A robot's gripper is built on a level deck that stands out from an upright back plate. Two of these parts brace the corner underneath.

- Datum: the corner where the deck's underside meets the back plate.
- Screws through the back plate: M8, 35 and 95 mm below the deck.
- Screws down through the deck: M8, 55 and 225 mm out from the plate.
- The back plate ends 120 mm below the deck.
- Each brace takes up to 420 N m at the back plate when the arm brakes with a full load.
- The tool's mass comes off the payload, so keep it light.
- 80 a year.

Bending is greatest at the back plate and fades outward, so the rib tapers. It is 115 mm deep at the plate, stays so for 40 mm, then slopes up to 35 mm at its tip, 245 mm out. The tip ends 20 mm past the outer deck screw.

I cut it by laser from 15 mm 6061-T6 plate. An M8 thread in the edge then has 3.5 mm of metal at each side. The four threads are 18 mm deep, over two diameters, as aluminium wants.

At the back the section takes 420 N m at about 14 MPa, with the two threaded holes taken off. The thickness is there for the screws, not for strength.

CAD program (CadQuery, mm):

```python
"""Tool rib. The corner where the deck's underside meets the back plate lies at x = 245, z = 20; x runs out from the plate, z up, and y = 0 is the middle of the thickness."""

import cadquery as cq

FLANGE_X = 225
PITCH = {3: 0.5, 4: 0.7, 5: 0.8, 6: 1, 8: 1.25, 10: 1.5, 12: 1.75, 16: 2, 20: 2.5}


def tapped(body, face, places, d, depth):
    """Threads at their major diameter; a blind one has its core drilled three pitches further."""
    return (
        body.faces(face)
        .workplane(origin=(0, 0, 0))
        .pushPoints(places)
        .hole(d, depth)
        .pushPoints(places)
        .hole(round(d - PITCH[d], 1), depth + 3 * PITCH[d])
    )


BACK_X = FLANGE_X
BACK_T = 20
DECK_X = BACK_X + BACK_T
TOOL_DECK_Z = 20
RIB_T = 15
RIB_BACK_SCREWS = [(0, z) for z in (-15, -75)]
RIB_TOP_SCREWS = [(x, 0) for x in (300, 470)]

rib = (
    cq.Workplane("XZ")
    .polyline([(DECK_X, TOOL_DECK_Z), (DECK_X, -95), (285, -95), (490, -15), (490, TOOL_DECK_Z)])
    .close()
    .extrude(RIB_T / 2, both=True)
    .edges(
        cq.selectors.NearestToPointSelector((285, 0, -95))
        + cq.selectors.NearestToPointSelector((490, 0, -15))
    )
    .fillet(10)
)
rib = tapped(rib, "<X", RIB_BACK_SCREWS, 8, 18)
rib = tapped(rib, ">Z", RIB_TOP_SCREWS, 8, 18)

result = rib
```
